The tool plate of a small air slide, 1,500 a year. Datum: the rail's centreline and the seat plane of four bearing blocks. Block centres are 17 either side of the middle. Each has two M2.5 screws 5 either side of its centre, 8 out from the centreline, a 0.7 high tongue whose outer face is 5.5 out, and a 2.02 mm dowel, 8.55 out, that must stand 4.8 below the seat. The front blocks need a fixed datum, the rear ones a sideways adjustment. A cover 21 wide hangs beneath on M2 screws at ±25, located by a key near each corner, 0.7 high and from 2.85 to 5.45 out, at the very ends of the plate.

A 14 x 6 driving boss comes up 15.25 behind the centreline to 3 below the seat, pushing 90 N; it must float sideways and upward. Hardened stops meet the carriage 14 behind and 4 below. Tools use M4 threads at -15 and 5, and M3 threads with 5 H7 sleeves at -5 and 15, and may push 650 N sideways. The room is 30 wide, centred 4.5 behind the centreline.

The stops strike the carriage itself and its screws bear on thin floors, so it is milled from stainless 420 bar, bought hardened and tempered. Tool face and block seat are ground.

It is an L: a plate 65 x 30 x 4.5 and a rear leg 8.5 wide that reaches 8 below the seat. The leg meets the stops. From below it has a pocket 14.05 x 6.6, 5.5 deep: 0.05 of play along the travel, 0.3 free on each side and 0.5 above the boss.

Two keyways 0.8 deep take the tongues and, at their ends, the cover's keys. The outer wall of the front one is the datum for both front blocks. The rear one is 0.25 wider, and four M3 set screws through the leg push those blocks toward the rail.

Counterbores 3 deep sink the block screws below the tool face and leave 1.5 under their heads. The front row opens to the edge. The dowel holes are blind, 3.2 deep, so an 8 mm dowel stands 4.8 out.

The model, in CadQuery:

```python
"""Carriage. The tool plate. Its rear leg takes the driving boss from below, holds the guide's adjusting screws, and meets the stops.
The rail's centreline lies at y = -4.5 and the blocks' seat at z = 33; +y points to the rear."""

import cadquery as cq

rail_y = -4.5
edge_break = 0.3
carriage_l, carriage_w, carriage_top, plate_z = 65, 30, 37.5, 33
leg_y, leg_z = 6.5, 25
block_x, block_screw_x, block_screw_u = 17, 5, 8
counterbore_d, counterbore_depth, block_screw_hole = 6, 3, 2.8
block_pin_d = 2
block_pin_u = 8.55
block_pin_depth = 3.2
block_pin_core_d = 1.8
block_pin_core_depth = 3.7
keyway_u, datum_u, datum_break, keyway_depth, adjustment = 2.8, 5.5, 0.25, 0.8, 0.25  # for the blocks' tongues; the rear one is wider by the adjustment
keyway_from, keyway_r = 4, 1.25  # the front keyway stops either side of the notch
adjuster_d = 3
adjuster_x = 7
adjuster_z = 31.4
notch_w, notch_l, notch_depth = 8, 6.5, 3.7
tool_xs, seat_xs, seat_d, seat_depth = (-15, 5), (-5, 15), 5, 1.3  # two M4, and two M3 under 5 H7 seats for centring sleeves; screws go 4.5 deep at most
cover_screw_x = 25
cover_thread_l = 3.1
boss_y = 10.75
pocket_l, pocket_w, pocket_r, pocket_top = 14.05, 6.6, 2.2, 30.5  # tight along the travel, free across it
absorber_pitch = 1
nose_pitch = 0.75
THREAD = {2: (0.4, 1.6), 2.5: (0.45, 2.05), 3: (0.5, 2.5), 4: (0.7, 3.3), 5: (0.8, 4.2), 6: (nose_pitch, 5.2), 8: (absorber_pitch, 7)}


def drill_depth(d, length):
    """How deep the core hole under a blind thread goes."""
    return round(length + 1.6 * THREAD[d][0] + 0.05, 1)


def rounded_rects(places, length, width, r):
    """A rectangle with rounded corners at each place."""
    return cq.Sketch().push(places).rect(length, width).reset().vertices().fillet(r)


def block_screw_places():
    return [(end * block_x + way * block_screw_x, rail_y + side * block_screw_u) for side in (-1, 1) for end in (-1, 1) for way in (-1, 1)]


def block_pin_places():
    return [(end * block_x, rail_y + side * block_pin_u) for side in (-1, 1) for end in (-1, 1)]


def adjuster_xs():
    return [end * block_x + way * adjuster_x for end in (-1, 1) for way in (-1, 1)]


def keyways():
    """From and to in y. The outer wall of the front one is the datum of both front blocks."""
    return [(rail_y - datum_u, rail_y - keyway_u), (rail_y + keyway_u, rail_y + datum_u + adjustment)]


half = carriage_w / 2
(front_from, front_to), (rear_from, rear_to) = keyways()
top = cq.Workplane("XY", origin=(0, 0, carriage_top))
seat = cq.Workplane("XY", origin=(0, 0, plate_z))
rear = cq.Workplane("XZ", origin=(0, half, 0))
underside = cq.Workplane("XY", origin=(0, 0, leg_z))

carriage = (
    cq.Workplane("YZ")
    .polyline([
        (edge_break - half, plate_z),
        (rear_from, plate_z),
        (rear_from, plate_z + keyway_depth),
        (rear_to, plate_z + keyway_depth),
        (rear_to, plate_z),
        (leg_y, plate_z),
        (leg_y, leg_z),
        (half, leg_z),
        (half, carriage_top),
        (-half, carriage_top),
        (-half, plate_z + edge_break),
    ])
    .close()
    .extrude(carriage_l / 2, both=True)
    .faces(">Z").edges().chamfer(edge_break)
)

# the front keyway, with its edge broken
keyway_places = [(end * carriage_l / 2, (front_from + front_to) / 2) for end in (-1, 1)]
for grow, depth, taper in ((0, keyway_depth, 0), (datum_break, datum_break, 45)):
    outline = rounded_rects(keyway_places, carriage_l - 2 * (keyway_from - grow), front_to - front_from + 2 * grow, keyway_r + grow)
    carriage = carriage.cut(seat.placeSketch(outline).extrude(depth, taper=taper))

carriage = (
    carriage.copyWorkplane(top)
    # counterbores: the front row is open to the edge
    .pushPoints([(x, y) for x, y in block_screw_places() if y > rail_y])
    .circle(counterbore_d / 2)
    .cutBlind(-counterbore_depth)
    .pushPoints([(x, -half) for x, y in block_screw_places() if y < rail_y])
    .slot2D(2 * (half + rail_y - block_screw_u) + counterbore_d, counterbore_d, 90)
    .cutBlind(-counterbore_depth)
    .pushPoints(block_screw_places())
    .hole(block_screw_hole)
    # a notch in the middle of each long edge
    .pushPoints([(0, -half), (0, half)])
    .slot2D(2 * notch_l, notch_w, 90)
    .cutBlind(-notch_depth)
    .pushPoints([(x, rail_y) for x in tool_xs])
    .hole(4)
    .pushPoints([(x, rail_y) for x in seat_xs])
    .cboreHole(3, seat_d, seat_depth)
    .faces(">Z").edges("%CIRCLE")
    .filter(lambda e: abs(e.radius() - seat_d / 2) < 1e-4)
    .chamfer(edge_break)
)

carriage = (
    carriage.copyWorkplane(seat)
    .pushPoints(block_pin_places())
    .circle(block_pin_d / 2)
    .cutBlind(block_pin_depth)
    .edges("%CIRCLE")
    .filter(lambda e: abs(e.radius() - block_pin_d / 2) < 1e-4 and abs(e.Center().z - plate_z) < 1e-4)
    .chamfer(edge_break)
    .copyWorkplane(seat)
    .pushPoints(block_pin_places())
    .circle(block_pin_core_d / 2)
    .cutBlind(block_pin_core_depth)
)

carriage = (
    carriage.copyWorkplane(rear)
    .pushPoints([(x, adjuster_z) for x in adjuster_xs()])
    .circle(adjuster_d / 2)
    .cutBlind(half - leg_y)
)

cover_screw_places = [(end * cover_screw_x, rail_y) for end in (-1, 1)]
carriage = (
    carriage.copyWorkplane(seat)
    .pushPoints(cover_screw_places)
    .circle(2 / 2)
    .cutBlind(cover_thread_l)
    .pushPoints(cover_screw_places)
    .circle(THREAD[2][1] / 2)
    .cutBlind(drill_depth(2, cover_thread_l))
)

pocket = underside.placeSketch(rounded_rects([(0, boss_y)], pocket_l, pocket_w, pocket_r)).extrude(pocket_top - leg_z)
carriage = (
    carriage.cut(pocket)
    .faces("<Z")
    .edges(cq.selectors.BoxSelector((-pocket_l, leg_y + edge_break, leg_z - 1), (pocket_l, half - edge_break, leg_z + 1)))
    .chamfer(edge_break)
)

result = carriage
```
